A drip tray sits above the electronics of a disinfection robot. Whatever it catches must run down past them to the floor.

Heights are from the floor, all on one vertical axis.
- Tray: polypropylene, floor from 267 to 270 mm, with a 25 mm hole. The joint must be tight.
- Frame plate, 263 to 267 mm: 28 mm hole, lined by a rubber grommet with a 24.4 mm bore.
- Two lower decks, between 209 and 216 mm: 28 mm holes.
- Base plate, 70 to 74 mm: a slot 28 mm wide.
- The outlet must lie below the base plate, yet stay hidden behind a skirt that ends at 40 mm.
- Flow: 5 litres a minute, with no more than 15 mm of liquid over the inlet.
- Liquid: hydrogen peroxide or hypochlorous acid.
- Need: 300 a year, one per robot.

A straight tube does this job, because all the holes share one axis. I saw it from polypropylene tube: it resists the liquids and welds to the tray, which is the same plastic.

The outside diameter is 25 mm. It fills the tray's hole for the weld, stretches the 24.4 mm grommet slightly, and leaves 1.5 mm all round in the lower holes. A 1.5 mm wall leaves a 22 mm bore, or 380 mm². Five litres a minute then flow at 0.22 m/s, and spilling over the bore's 69 mm rim as over a weir, with a coefficient of 0.6, they need about 8 mm of head. The tray allows 15 mm.

The length is 225 mm. The upper end is flush with the tray's floor, so no pool stays behind a lip. The lower end stands 45 mm above the ground, 25 mm below the base plate and 5 mm inside the skirt. Both ends are cut square.

CAD program (CadQuery, mm):

```python
"""Spout. z = 0 is its lower end, 45 mm above the ground."""

import cadquery as cq

WALL = 3
RING_Z = 270
SPOUT_D = 25
SPOUT_BORE = 22
SPOUT_Z = 45
FRAME_TOP = RING_Z - WALL
TANK_Z = FRAME_TOP + WALL

SPOUT_L = TANK_Z - SPOUT_Z

result = (
    cq.Workplane("XY")
    .circle(SPOUT_D / 2)
    .circle(SPOUT_BORE / 2)
    .extrude(SPOUT_L)
)
```
